Two electric leads hang beside a fixed upright tube inside a sliding pole. This bracket holds them to the tube, so that the pole's movement never pulls on their run above.

From the tube's axis, x aft and y to starboard, in mm:
- Tube: 40 outside diameter, aluminium.
- Rubber cord grip: fits a 24 hole centred at (-22, 42), and its flange is 30 across.
- The pole slides past with a flat inner wall at x -47 and a curved one of radius 134 centred at (-68, -60). Nothing may touch either.
- Load: weight and jerk of the leads, 20 N along the tube.
- Salt spray and drips; no access once the pole is assembled.
- 20 a year.

With no access later, the lug is welded to the tube, so it is aluminium like the tube: 5052 sheet, 5 mm thick, cut by laser and powder-coated after welding.

Its outline is the shortest band round two circles, 26 mm radius about the tube and 17 mm about the grip. That leaves 5.8 mm of metal round the tube's hole and 5 mm round the grip's, and the grip's flange lands fully on the plate. The curved wall of the pole passes 5 mm away.

The tube's hole is 40.4 mm, which slides on and leaves a close gap for the weld. Between the holes 15 mm of metal remains. The 20 N pull at 47 mm from the tube's axis bends the plate by about 0.5 N m beside the tube, some 3 MPa.

The model, in FreeCAD:

```python
"""Grip lug."""

import math

import FreeCAD as App
import Part
from FreeCAD import Vector

POLE_SLOT = 24
GUARD = (40, 2)
GRIP = (-22, 42)
GRIP_LUG_T = 5


def spots(points, z=0):
    return [Vector(x, y, z) for x, y in points]


def drill(shape, places, diameter, depth=30):
    """Holes that go down each place's z."""
    for place in places:
        shape = shape.cut(Part.makeCylinder(diameter / 2, depth, place, Vector(0, 0, -1)))
    return shape


def on_circle(center, radius, angle):
    return center + Vector(radius * math.cos(angle), radius * math.sin(angle), 0)


guard_center = Vector(0, 0, 0)
grip_center = Vector(GRIP[0], GRIP[1], 0)
guard_r = GUARD[0] / 2 + 6
grip_r = POLE_SLOT / 2 + 5

# Two round ends joined by their outer tangents
axis = math.atan2(GRIP[1], GRIP[0])
spread = math.acos((guard_r - grip_r) / math.hypot(*GRIP))
a1 = on_circle(guard_center, guard_r, axis - spread)
a2 = on_circle(guard_center, guard_r, axis + spread)
b1 = on_circle(grip_center, grip_r, axis - spread)
b2 = on_circle(grip_center, grip_r, axis + spread)

outline = Part.Wire([
    Part.LineSegment(a1, b1).toShape(),
    Part.Arc(b1, on_circle(grip_center, grip_r, axis), b2).toShape(),
    Part.LineSegment(b2, a2).toShape(),
    Part.Arc(a2, on_circle(guard_center, guard_r, axis + math.pi), a1).toShape(),
])

lug = Part.Face(outline).extrude(Vector(0, 0, GRIP_LUG_T))
lug = drill(lug, spots([(0, 0)], GRIP_LUG_T), GUARD[0] + 0.4)
lug = drill(lug, spots([GRIP], GRIP_LUG_T), POLE_SLOT)

result = lug
Part.show(result)
```
